A spraying quadcopter carries 5 litres of crop spray between its four legs. 150 tanks a year.

Datum: floor under the aircraft's centre; x right as seen from in front, y aft, z up, in mm.
- Brackets: flat tabs at z 271, M4 bolts at (±106, ±106). Legs, 18 across, stand at (±123, ±123), with 23 mm clamps on them up to z 277.
- Filler neck: 50 spigot, from above, at (0, -208), seat at z 274.
- Drain neck: 21 spigot, from below, at (0, 5), seat at z 95. All liquid must run to it.
- Battery rails: four M4 inserts, 5 x 8, facing up, at x ±69, y -43 and 81, z 287.
- Pump, hung from four such inserts facing down, at x ±26, y 85 and 117, z 250.
- Load: liquid plus a 2 kg battery; up to 340 N a bracket in a hard landing. Pressure 0.03 bar.
- Farm chemicals, sun, frost.

A closed, hollow shape at 150 a year suits rotomoulding in polyethylene: the mould is cheap, there is no core, and the plastic resists farm chemicals. The wall is 2.5 mm, with 8 mm radii on the main edges so that powder flows round them.

The body is 188 mm wide, with side bulges to 244 mm between the legs. It holds about 6 litres. The floor falls to the drain like an upturned pyramid, at 34 degrees or more. Behind y 66 it steps up to z 250 for the pump. Level floors there and in the spout would hold the last drops back until the tank is tilted, and the brief wants all liquid to run to the drain. Both floors therefore rise by 3 degrees away from the body: 3.5 mm over the 66 mm above the pump, with 12 mm pads that keep the pump's inserts at z 250, and 4.5 mm over the spout's 87 mm. The small rooms in the ears stay level, since the ears lie flat on their brackets; they are above the surface of 5 litres, but a splash can leave drops there that need a tilt. In this the tank still misses the brief. A spout in front brings the filler out from under the battery.

Moulded plastic strays as it cools. The ears therefore have 6.5 mm holes for the M4 bolts. Each insert sits in a blind pocket, 9.5 mm deep, with the wall closed round it, so no screw can leak. The two neck holes are cut after moulding, where their fit matters.

The model, in build123d:

```python
"""Tank."""

import functools
import math
from build123d import *

TANK_WALL = 2.5
TANK_FILLET = 8
TANK_HALF, TANK_FRONT, TANK_CHIN, TANK_TOP, TANK_BELT = 94, -160, -154, 287, 188
TANK_BACK, SUMP_Y, SUMP_Z, SUMP_HALF = 132, 5, 95, 20
TANK_STEP, OVERHANG_Z, STEP_BLEND = 66, 250, 4  # behind the step only a shallow overhang is left, with the pump under it
FLOOR_FALL, PUMP_PAD_D = math.tan(math.radians(3)), 12  # overhang and spout drain to the body; level pads keep the pump's inserts at OVERHANG_Z
BULGE_ROWS, BULGE_BACK, BULGE_FILLET = ((80, -88, 183, 281), (122, -66, 214, 243)), 56, 6  # x, front, bottom, top
RECESS_W, RECESS_FRONT, RECESS_DEEP, RECESS_DRAFT = 96, -137, 5, 40
SPOUT_W, SPOUT_Y, SPOUT_Z, SPOUT_H, SPOUT_FILLET, SPOUT_BLEND = 73, -208, 250, 24, 6, 3
MOUTH_D = 46
DRAIN_BORE = 17
SPOUT_TOP = SPOUT_Z + SPOUT_H
NECK_WALL = 2
EAR_XY, EAR_W, EAR_Z, EAR_T, EAR_FILLET, EAR_HOLE = 106, 23, 271, 13, 3.5, 6.5  # the holes let the moulding stray by 1.2 at each ear; their lock nuts take 0.5 N m
INSERT_D = 5
INSERT_HOLE = 9.5
TRAY_FRONT = -76
TRAY_L = 196
TRAY_STOP = 6
RAIL_L = TRAY_L - TRAY_STOP
RAIL_Y = TRAY_FRONT + RAIL_L / 2
RAIL_SCREW_X = 69
RAIL_SCREW_Y = 62
PUMP_Y = 101
PUMP_SCREW_X = 26
PUMP_SCREW_Z = 16
ON = (Align.CENTER, Align.CENTER, Align.MIN)
UNDER = (Align.CENTER, Align.CENTER, Align.MAX)
SIDES = (1, -1)


def turned(x, y, degrees):
    a = math.radians(degrees)
    return x * math.cos(a) - y * math.sin(a), x * math.sin(a) + y * math.cos(a)


def four_times(points, first=0):
    return [turned(x, y, first + 90 * k) for k in range(4) for x, y in points]


def revolved(profile, axis=Axis.Z):
    """A turned body from its (radius, place along the axis) outline."""
    with BuildPart() as body:
        with BuildSketch(Plane.XZ):
            Polygon(*(profile if axis == Axis.Z else [(x, r) for r, x in profile]), align=None)
        revolve(axis=axis)
    return body.part


EARS = four_times([(EAR_XY, -EAR_XY)])
RAIL_INSERTS = [(sx * RAIL_SCREW_X, RAIL_Y + sy * RAIL_SCREW_Y) for sx in SIDES for sy in SIDES]
PUMP_HOLES = [(sx * PUMP_SCREW_X, sz * PUMP_SCREW_Z) for sx in SIDES for sz in SIDES]
PUMP_INSERTS = [(x, PUMP_Y + z) for x, z in PUMP_HOLES]


def faceted(corners, radius, inset):
    with BuildPart() as body:
        ConvexPolyhedron(corners)
        if inset:
            offset(amount=-inset, kind=Kind.INTERSECTION)
        fillet(body.edges(), radius - inset)
    return body.part


def stepped_body(inset):
    """The deep body over the sump, and the overhang behind it."""
    levels = ((TANK_TOP, TANK_HALF, TANK_FRONT, TANK_STEP), (TANK_BELT, TANK_HALF, TANK_CHIN, TANK_STEP), (SUMP_Z, SUMP_HALF, SUMP_Y - SUMP_HALF, SUMP_Y + SUMP_HALF))
    with BuildPart() as body:
        ConvexPolyhedron([(s * x, y, z) for z, x, *ends in levels for y in ends for s in SIDES])
        with BuildSketch(Plane.YZ):
            Polygon((TANK_STEP, OVERHANG_Z), (TANK_BACK, OVERHANG_Z + (TANK_BACK - TANK_STEP) * FLOOR_FALL), (TANK_BACK, TANK_TOP), (TANK_STEP, TANK_TOP), align=None)
        extrude(amount=TANK_HALF, both=True)
        if inset:
            offset(amount=-inset, kind=Kind.INTERSECTION)
        fillet([e for e in body.edges().filter_by(Axis.X) if math.dist((e.center().Y, e.center().Z), (TANK_STEP - inset, OVERHANG_Z + inset)) < 1], STEP_BLEND + inset)
        fillet([e for e in body.edges() if math.dist(tuple(e.center()), (0, TANK_STEP, OVERHANG_Z)) > 2 * STEP_BLEND], TANK_FILLET - inset)
    return body.part


def lobes(places, length, width, angle, z, height, edge, inset, fall=0):
    """With a fall, the floor drops toward +y, and has the height z at the lobe's place."""
    drop = length * fall
    with BuildPart() as body:
        with BuildSketch(Plane.XY.offset(z + inset - drop)):
            with Locations(*places):
                SlotCenterToCenter(length, width - 2 * inset, rotation=angle)
        extrude(amount=height - 2 * inset + drop)
        if fall:
            with BuildSketch(Plane.YZ):
                with Locations((places[0][1], z + inset)):
                    Polygon((-length, drop), (-length, -2 * drop), (length, -2 * drop), (length, -drop), align=None)
            extrude(amount=width, both=True, mode=Mode.SUBTRACT)
        fillet(body.edges().filter_by(Axis.Z, reverse=True), edge - inset)
    return body.part


INSERTS = [Pos(x, y, TANK_TOP) for x, y in RAIL_INSERTS] + [Pos(x, y, OVERHANG_Z) * Rot(180, 0, 0) for x, y in PUMP_INSERTS]


@functools.cache
def tank_form(inset):
    """The tank's outside, or with an inset of one wall the room in it."""
    with BuildPart() as form:
        add(stepped_body(inset))
        add(faceted([(s * x, y, z) for x, front, *heights in BULGE_ROWS for y in (front, BULGE_BACK) for z in heights for s in SIDES], BULGE_FILLET, inset))
        flank = inset / math.cos(math.radians(RECESS_DRAFT))
        with BuildSketch(Plane.XY.offset(TANK_TOP + 1)):
            with Locations((0, RECESS_FRONT - flank)):
                Rectangle(RECESS_W + 2 * flank, 2 * TANK_BACK - RECESS_FRONT, align=(Align.CENTER, Align.MIN))
        extrude(amount=-RECESS_DEEP - 1 - inset, taper=RECESS_DRAFT, mode=Mode.SUBTRACT)
        add(lobes([(0, TANK_FRONT)], 2 * (TANK_FRONT - SPOUT_Y), SPOUT_W, 90, SPOUT_Z, SPOUT_H, SPOUT_FILLET, inset, FLOOR_FALL))
        fillet([e for e in form.edges(Select.NEW) if e.center().Y > TANK_FRONT], SPOUT_BLEND + inset)
        add(lobes([(s * TANK_HALF, t * EAR_XY) for s in SIDES for t in SIDES], 2 * (EAR_XY - TANK_HALF), EAR_W, 0, EAR_Z, EAR_T, EAR_FILLET, inset))
        with Locations(*[(x, y, EAR_Z - 1) for x, y in EARS]):
            Cylinder(EAR_HOLE / 2 + inset, EAR_T + 2, align=ON, mode=Mode.SUBTRACT)
        if not inset:
            with Locations(*[(x, y, OVERHANG_Z) for x, y in PUMP_INSERTS]):
                Cylinder(PUMP_PAD_D / 2, 2 * TANK_WALL, align=ON)
        with Locations(*INSERTS):
            add(revolved([(0, 0), (INSERT_D / 2 + inset, 0), (INSERT_D / 2 + inset, -INSERT_HOLE - inset / 2), *[((INSERT_D + inset) / 2, -INSERT_HOLE - inset)] * bool(inset), (0, -INSERT_HOLE - inset)]), mode=Mode.SUBTRACT)
    return form.part


with BuildPart() as tank:
    add(tank_form(0))
    add(tank_form(TANK_WALL), mode=Mode.SUBTRACT)
    with Locations((0, SPOUT_Y, SPOUT_TOP)):
        Cylinder(MOUTH_D / 2 + NECK_WALL, 2 * TANK_WALL, align=UNDER, mode=Mode.SUBTRACT)
    with Locations((0, SUMP_Y, SUMP_Z)):
        Cylinder(DRAIN_BORE / 2 + NECK_WALL, 2 * TANK_WALL, align=ON, mode=Mode.SUBTRACT)

result = tank.part
```
